Our tracked robot's wheels overhang from thin plates on stub axles. Please design the axle; 10,000 a year.

Distances are from the plate's outer face, along the axis:
- Fixing: an M4 screw comes through the plate and enters the axle by 6.1 to 7.6 mm.
- Wheel: two ball bearings of 4 mm bore, inner rings 5 mm outside. Their outermost faces are at 12.5 and 32.5 mm.
- Wheel retention: an M2.5 x 5 pan head screw, head 5 mm across, in the free end.

Allow 0.3 mm of end play for the stacked tolerances of the wheel. Someone must be able to hold the axle still with a common spanner while tightening the M4 screw. A road wheel loads it with up to 19 N at 22.5 mm. The same axle carries the track's idler, which a stalled motor pulls with up to 95 N at the same place. Dry floors and grass.

A spanner needs flats, so I start from hexagon bar and turn only the journal and the seat. Bar of 7.94 mm takes an 8 mm spanner. Stainless 303 machines freely and needs no coating on the bearing journal.

The journal is 3.99 mm, a slip fit, and 20.3 mm long over a 20 mm wheel, which gives the end play. Its shoulder is 4.8 mm across, so it touches only the bearing's inner ring.

The idler's 95 N is the worst load. At the journal's root it acts 10 mm away: 950 N mm on a 3.99 mm section gives 152 MPa, and even soft 303 bears 190 MPa before it yields. At the plate the moment is 95 x 22.5 = 2140 N mm. On the 7.7 mm seat, a screw preload above 2140 / 3.85 = 560 N keeps the axle from tipping; an M4 screw tightened to 2 N m gives about 2500 N.

The M4 thread is 9 mm deep. Its drilled hole ends 1 mm before the thin journal begins. The M2.5 thread is 6 mm deep.

The model, in build123d:

```python
"""Wheel axle. The end against the plate is at z = 0. Journal and shoulder suit two MF74ZZ bearings, which sit in the wheel's two sheet discs; standoffs hold these apart."""

import math
from build123d import *

SHEET = 1.9  # the stock nearest 2 mm
M2_5 = 2.5
M4 = 4
THREAD_PITCH = {2: 0.4, 2.5: 0.45, 3: 0.5, 4: 0.7}
TAP_RUN_OUT, DRILL_POINT = 1.5, 118
LEAD_IN = 0.3
TRACK_Y = 120
STANDOFF_L = 15
DISC_Y = STANDOFF_L / 2 + SHEET  # outer faces of the discs from the track's middle
BEARING_BORE = 4
BEARING_FLANGE_T = 0.6
AXLE_AF, AXLE_SEAT_D, AXLE_SHOULDER_D = 7.938, 7.7, 4.8  # 5/16 inch hexagon bar, held by an 8 mm spanner
AXLE_OVER = 9.5  # where the chamfers run out, beyond the hexagon's corners
JOURNAL_D = BEARING_BORE - 0.01
END_PLAY = 0.3  # outlasts the tolerances of two sheets and a standoff
AXLE_M4_DEPTH, AXLE_END_THREAD, AXLE_END_DEPTH = 9, M2_5, 6
ARM_PLAY = 0.08
INNER_THRUST_T = 1.5
FRAME_Y = 94
ARM_Y = FRAME_Y + INNER_THRUST_T + ARM_PLAY
AXLE_Y = ARM_Y + SHEET
AXLE_BODY = TRACK_Y - DISC_Y - BEARING_FLANGE_T - AXLE_Y
AXLE_L = AXLE_BODY + 2 * (DISC_Y + BEARING_FLANGE_T) + END_PLAY
AXLE_SEAT = [(AXLE_SEAT_D, 0), (AXLE_OVER, (AXLE_OVER - AXLE_SEAT_D) / 2)]  # diameter, and height above the seat
AXLE_JOURNAL = [(AXLE_OVER, AXLE_BODY - (AXLE_OVER - AXLE_SHOULDER_D) / 2), (AXLE_SHOULDER_D, AXLE_BODY), (JOURNAL_D, AXLE_BODY),
                (JOURNAL_D, AXLE_L - LEAD_IN), (JOURNAL_D - 2 * LEAD_IN, AXLE_L)]
HANG = (Align.CENTER, Align.CENTER, Align.MAX)


def drilled(d, depth):
    """The room of a drilled hole, from z = 0 downward."""
    with BuildPart(mode=Mode.PRIVATE) as room:
        with BuildSketch(Plane.XZ):
            Polygon((0, 0), (0, -depth - d / 2 / math.tan(math.radians(DRILL_POINT / 2))), (d / 2, -depth), (d / 2, 0), align=None)
        revolve(axis=Axis.Z)
    return room.part


def tapped(d, depth):
    with BuildPart(mode=Mode.PRIVATE) as room:
        add(drilled(d - THREAD_PITCH[d], depth + TAP_RUN_OUT))
        Cylinder(d / 2, depth, align=HANG)
    return room.part


with BuildPart() as axle:
    with BuildSketch():
        RegularPolygon(AXLE_AF / 2, 6, major_radius=False)
    extrude(amount=AXLE_L)
    with BuildSketch(Plane.XZ):
        Polygon((0, 0), *((d / 2, z) for d, z in AXLE_SEAT + AXLE_JOURNAL), (0, AXLE_L), align=None)
    revolve(axis=Axis.Z, mode=Mode.INTERSECT)
    add(tapped(M4, AXLE_M4_DEPTH), rotation=(180, 0, 0), mode=Mode.SUBTRACT)
    with Locations((0, 0, AXLE_L)):
        add(tapped(AXLE_END_THREAD, AXLE_END_DEPTH), mode=Mode.SUBTRACT)

result = axle.part
```
